Roller frames in a robot's track units hang on fixed axles. This part is the bearing between frame plate and axle.
- Axle: 12 mm, hard-anodised aluminium.
- Frame plate: 4 mm thick, with a 16 mm hole. The part must stay in it.
- Beside the plate there are 10.8 mm to the track unit's wall. This part keeps the frame central, with a few tenths of play.
- Motion: 5 degrees each way at some places, none at others.
- Load: up to 400 N across each.
- No greasing; sand, sun and wash water.
- Twenty per robot, so 6,000 a year.

Slow rocking in sand and water, without grease, suits acetal: it slides dry on the hard axle and hardly swells when wet.

One piece does both jobs. A 16.08 mm seat, with a 0.5 mm lead-in, presses into the plate. A collar 20 mm across and 10.5 mm long then fills the space to the wall and leaves 0.3 mm of play.

The bore runs through both, but the load comes in through the plate, at one end, and the collar's far end carries little of it. So only the 3.5 mm of bore inside the plate, less its chamfer, is counted: 400 / (12 × 3.5) = 9.5 MPa, about a seventh of acetal's yield stress of some 65 MPa. The bore is 12.2 mm. Even if the whole 0.08 mm of press fit went into the bore, 0.12 mm of clearance would be left.

Seat and bore are turned from rod in one chucking, which keeps them concentric and holds the press fit.

The part in build123d (millimetres):

```python
"""Bogie bush."""

from build123d import *

EDGE = 0.5  # lead-in on turned pieces
IN_PLASTIC = 0.08
BOX_Y = 124
PLATE_T = 5
INNER_OUT, SIDE_IN = BOX_Y + PLATE_T, 241
TRACK_GAP = SIDE_IN - INNER_OUT
FLOAT = 0.2  # end play a side of the acetal wheels, which grow in the sun
BOGIE_T = 4
ROLLER_W = 80
SHIM_T = 1
BOGIE_GAP = ROLLER_W + 2 * (SHIM_T + FLOAT)
BUSH_D, BUSH_L = 16, (TRACK_GAP - BOGIE_GAP) / 2 - BOGIE_T - 0.3
AXLE_D = 12


def contour(steps, bore=False, edge=EDGE):
    """(radius, z) along steps (diameter, from, to), with a chamfer on each corner that stands out."""
    out, way = [], -1 if bore else 1
    for k, (d, z0, z1) in enumerate(steps):
        for z, other, inward in ((z0, k - 1, 1), (z1, k + 1, -1)):
            rise = way * (d - steps[other][0]) / 2 if 0 <= other < len(steps) else 1
            corner = [(d / 2 - way * edge, z), (d / 2, z + inward * edge)] if rise > 1.5 * edge and edge else [(d / 2, z)]
            out += corner[::inward]
    return out


def half_section(outside, bore=(), edge=EDGE):
    """The sketch that a turned piece is revolved from. A bore that starts above the piece's foot is blind."""
    outer, inner = contour(outside, edge=edge), contour(bore, True, edge)
    if not bore:
        inner = [(0, outer[0][1]), (0, outer[-1][1])]
    elif bore[0][1] > outside[0][1]:
        inner = [(0, outer[0][1]), (0, bore[0][1] - 0.3 * bore[0][0]), (bore[0][0] / 2, bore[0][1])] + inner[2:]
    with BuildSketch(Plane.XZ) as section:
        Polygon(*outer, *inner[::-1], align=None)
    return section.sketch


BUSH = [(20, -BUSH_L, 0), (BUSH_D + IN_PLASTIC, 0, BOGIE_T)], [(AXLE_D + 0.2, -BUSH_L, BOGIE_T)]

with BuildPart() as bush:
    revolve(half_section(*BUSH), Axis.Z)

result = bush.part
```
